We need the housing that closes the left hip drive of a work suit. It screws to a 5 mm frame plate; measure back and up from the drive's axis, and outward from the plate's face. The plate bends 62 degrees inward 48.5 mm behind the axis, where its outer faces would meet but for a 21 mm radius, and its rear part is called the arm. Screws of 2.9 x 13 mm come through the plate at (−37, 24), (24, 68) and (35, −26), and on the arm 80 mm along at height 107. The motor is 78 mm across and 38.5 mm high, with two screw heads to 40.1 mm at 16.5 mm above and below the axis. It gives off heat. A driver board sits on the arm. Its 6 mm lead leaves at the arm's end, at height 75 and 7.6 mm out, and is tied down 95 mm along. Three 6 mm keys at 11 mm pitch belong on top. An outer cover has 5.5 mm pegs, 5 mm long, at (−10, 43) and (22, 50); a 2.2 mm screw from inside holds each. Stay within 45 mm of the plate. Dusty buildings; 20 a year.

The frame's bend, the sloping top and the inner bosses would need a mould with several slides. For 20 pieces the housing is printed in PA12 powder and painted black.

Walls are 2 mm. The front wall clears the motor by 1.8 mm, which keeps the pod small. It is 41 mm deep over the motor and 32 mm on the arm. The two screw heads would touch the outer wall, so it has 6 mm holes there, which the outer cover hides.

Seven slots under the motor let cool air in, and four at the arm's end let warm air out. They also admit some dust, the price of having no fan.

Four 7 mm bosses take thread-forming screws from behind the plate. Sockets of 5.9 mm receive the outer cover's pegs. The lead's notch is open to the rim, so the housing lifts off with the lead still plugged in. Where the rear wall meets the arm at a slant, its edge is cut blunt, as a feather edge would chip.

The model, in FreeCAD:

```python
"""Left pod housing."""

import math
import FreeCAD as App
import Part
from FreeCAD import Vector

PILOT = {2.2: 1.7, 2.9: 2.3}  # for thread-forming screws in PA12
BOARD_T = 1.6
SENSOR_HOLES = 16.5
POD_T = 41
POD_ARM_T = 32
POD_WALL = 2
POD_EDGE_R = 6
POD_BEND_Y, POD_BEND, POD_BEND_R, POD_FOLD_R, POD_ARM_L = 47, 62, 18.5, 36, 86
POD_SIDE = [(-37, -46, 12), (-47, 28, 14), (34, 85, 60), (140, 151, 0), (140, 86, 0), (72, 40, 30), (60, 22, 30), (53, -14, 30), (24, -46, 24)]
POD_SCREWS, POD_COVER_SCREWS = [(-37, 24), (24, 68), (35, -26)], [(-10, 43), (22, 50)]
POD_RIM, POD_RIM_DIP, POD_RIM_ZONE, POD_RIM_AT = 1.5, 35, (44, 78), (62, 5)  # the rear wall's blunt edge on the frame's arm: thickness, the cut's dip, and its zone seen from the side
KEYS_ALONG = 29
KEYS_OUT = 17
KEY_PITCH = 11
KEY_D = 6
POD_VENTS, ARM_VENTS, VENT = range(-24, 13, 6), range(84, 101, 5), (22, 3)  # air enters under the motor and leaves at the arm's end
FRAME_T = 5
DRIVER_AT = (35, 75)
STANDOFF_L = 8
LEAD_D = 7

XY = App.Placement()
YZ = App.Placement(Vector(0, 0, 0), App.Rotation(Vector(0, 1, 0), Vector(0, 0, 1), Vector(1, 0, 0)))


def sin(degrees):
    return math.sin(math.radians(degrees))


def cos(degrees):
    return math.cos(math.radians(degrees))


def tan(degrees):
    return math.tan(math.radians(degrees))


def polar(radius, degrees):
    return radius * cos(degrees), radius * sin(degrees)


def outline(corners, inset=0.0):
    """A face through corners (x, y, radius), drawn in by inset all round."""
    points = [Vector(c[0], c[1], 0) for c in corners]
    if sum(a.cross(b).z for a, b in zip(points, points[1:] + points[:1])) < 0:
        return outline(corners[::-1], inset)
    rounds = []
    for before, here, after, corner in zip(points[-1:] + points, points, points[1:] + points[:1], corners):
        a, b = (here - before).normalize(), (after - here).normalize()
        turn = math.atan2(a.cross(b).z, a.dot(b))
        here = here + Vector(-a.y - b.y, a.x + b.x, 0) * (inset / (1 + a.dot(b)))
        radius = max(corner[2] - math.copysign(1, turn) * inset, 0) if corner[2] else 0
        rounds.append([here, a, b, radius * abs(math.tan(turn / 2))])
    for this, following in zip(rounds, rounds[1:] + rounds[:1]):  # two radii share a short side
        room = ((following[0] - this[0]).Length - 0.2) / max(this[3] + following[3], 1e-9)
        this[3], following[3] = this[3] * min(room, 1), following[3] * min(room, 1)
    edges = []
    for (here, a, b, reach), following in zip(rounds, rounds[1:] + rounds[:1]):
        if reach:
            middle = here + (b - a).normalize() * (reach * math.tan(a.getAngle(b) / 4))
            edges.append(Part.Arc(here - a * reach, middle, here + b * reach).toShape())
        edges.append(Part.LineSegment(here + b * reach, following[0] - following[1] * following[3]).toShape())
    return Part.Face(Part.Wire(edges))


def offset(plane, distance):
    return plane * App.Placement(Vector(0, 0, distance), App.Rotation())


def drill(piece, places, d, plane=XY, depth=400.0, both=True):
    """Holes in the piece that is being built: through it, or to a depth along the plane's normal."""
    return piece.cut([peg(place, d, -depth if both else 0, depth, plane) for place in places])


def peg(place, d, start, end, plane=XY):
    base = plane.multVec(Vector(place[0], place[1], min(start, end)))
    return Part.makeCylinder(d / 2, abs(end - start), base, plane.Rotation.multVec(Vector(0, 0, 1)))


def slab(face, start, end, plane=XY):
    solid = face.translated(Vector(0, 0, start)).extrude(Vector(0, 0, end - start))
    return solid.transformed(plane.toMatrix())


ARM_START = POD_BEND_Y + FRAME_T / 2 * tan(POD_BEND / 2)
ARM = App.Placement(Vector(0, ARM_START, 0), App.Rotation(Vector(-sin(POD_BEND), cos(POD_BEND), 0), Vector(0, 0, 1), Vector(cos(POD_BEND), sin(POD_BEND), 0)))  # on the frame's arm: x along it, y up, z out
ARM_SCREW = (POD_ARM_L - 6, 107)
DRIVER_H = STANDOFF_L - FRAME_T
POD_LEAD_HOLE = (DRIVER_AT[1], DRIVER_H + BOARD_T + 3)


def on_arm(along, out):
    point = ARM.multVec(Vector(along, 0, out))
    return point.x, point.y


def pod_plan(grow, length):
    fold = ARM_START + POD_ARM_T * sin(POD_BEND) + (POD_ARM_T * cos(POD_BEND) - POD_T) / tan(POD_BEND)
    return outline([(-120, -80, 0), (POD_T, -80, 0), (POD_T, fold, POD_FOLD_R), (*on_arm(length, POD_ARM_T), 10), (*on_arm(length, -10), 0), (-120, on_arm(length, -10)[1], 0)], -grow)


def pod_body(inset):
    body = slab(pod_plan(-inset, POD_ARM_L), -80, 170).common(slab(outline(POD_SIDE, inset), -130, 60, YZ)).Solids[0]
    far = on_arm(POD_ARM_L, -10)

    def straight(e):
        if not isinstance(e.Curve, Part.Line):
            return False
        along = e.tangentAt(e.FirstParameter)
        return max(abs(along.x), abs(along.z)) > 0.9999

    return body.makeFillet(POD_EDGE_R - inset, [e for e in body.Edges if not straight(e) and e.discretize(3)[1].x > far[0] + inset + 0.5])


def lead_notch(at, d):
    """Open to the housing's rim, so that the housing lifts off and the lead stays plugged in."""
    return outline([(at[0] - d / 2, -1, 0), (at[0] + d / 2, -1, 0), (at[0] + d / 2, at[1] + d / 2, d / 2), (at[0] - d / 2, at[1] + d / 2, d / 2)])


def behind_frame():
    return slab(outline([(0, -100, 0), (0, ARM_START, POD_BEND_R + FRAME_T / 2), (*on_arm(200, 0), 0), (-200, -100, 0)]), -100, 200)


def rim_relief():
    """The rear wall meets the frame's arm at a slant; its edge is cut back, across the wall."""
    lip = rounded(POD_RIM_ZONE, 0, POD_RIM_AT).cut(outline(POD_SIDE, POD_RIM)).Faces[0]
    across = Vector(0, *polar(1, -POD_RIM_DIP))
    seat = behind_frame().Shells[0].common(slab(lip, -POD_ARM_L, POD_T, YZ))
    return [face.translated(across * -1).extrude(across * (2 * POD_WALL)) for face in seat.Faces]


SLOPE = math.degrees(math.atan2(POD_SIDE[2][1] - POD_SIDE[1][1], POD_SIDE[2][0] - POD_SIDE[1][0]))
KEYS = App.Placement(
    Vector(KEYS_OUT, POD_SIDE[1][0] + KEYS_ALONG * cos(SLOPE), POD_SIDE[1][1] + KEYS_ALONG * sin(SLOPE)),
    App.Rotation(Vector(0, cos(SLOPE), sin(SLOPE)), Vector(-1, 0, 0), Vector(0, -sin(SLOPE), cos(SLOPE))))
KEY_PLACES = [(k * KEY_PITCH, 0) for k in (-1, 0, 1)]
COVER_PEG = (5.5, 5)


def make_left_pod_housing():
    housing = pod_body(0).cut(pod_body(POD_WALL))
    pegs = [peg(at, 7, 0, POD_T - 1, YZ) for at in POD_SCREWS]
    pegs.append(peg(ARM_SCREW, 7, 0, POD_ARM_T - 1, ARM))
    pegs += [peg(at, COVER_PEG[0] + 3.4, POD_T - COVER_PEG[1] - 2, POD_T - 1, YZ) for at in POD_COVER_SCREWS]
    housing = housing.fuse(pegs[0].multiFuse(pegs[1:]).common(pod_body(POD_WALL / 2))).removeSplitter()
    housing = housing.cut(behind_frame())
    housing = housing.cut(rim_relief())
    housing = drill(housing, POD_SCREWS, PILOT[2.9], YZ, 10, both=False)
    housing = drill(housing, [ARM_SCREW], PILOT[2.9], ARM, 10, both=False)
    housing = drill(housing, POD_COVER_SCREWS, COVER_PEG[0] + 0.4, offset(YZ, POD_T - COVER_PEG[1]), 10, both=False)
    housing = drill(housing, POD_COVER_SCREWS, 2.6, offset(YZ, POD_T - 10), 10, both=False)
    housing = drill(housing, [(0, -SENSOR_HOLES), (0, SENSOR_HOLES)], 6, offset(YZ, POD_T - 5), 10, both=False)  # over the motor's two high screw heads
    housing = housing.cut(slab(lead_notch(POD_LEAD_HOLE, LEAD_D), POD_ARM_L - 6, POD_ARM_L + 2, ARM * YZ))
    housing = housing.cut([slab(rounded(VENT, VENT[1] / 2, (POD_T / 2 - 2, y)), POD_SIDE[0][1] - 1, POD_SIDE[0][1] + POD_WALL + 1) for y in POD_VENTS])
    housing = housing.cut([slab(rounded((VENT[1], VENT[0] / 2), VENT[1] / 2, (z, POD_ARM_T / 2)), POD_ARM_L - POD_WALL - 0.4, POD_ARM_L + 1, ARM * YZ) for z in ARM_VENTS])
    housing = drill(housing, KEY_PLACES, KEY_D + 0.6, KEYS, 4)
    up = KEYS.Rotation.multVec(Vector(0, 0, 1))
    housing = housing.cut([Part.makeCone(KEY_D / 2 + 0.3, KEY_D / 2 + 2, 1, KEYS.multVec(Vector(*at, -0.8)), up) for at in KEY_PLACES])
    return housing.removeSplitter()


def rounded(size, radius, at=(0, 0)):
    return outline([(at[0] + a * size[0] / 2, at[1] + b * size[1] / 2, radius) for a, b in ((-1, -1), (1, -1), (1, 1), (-1, 1))])


result = make_left_pod_housing()
Part.show(result)
```
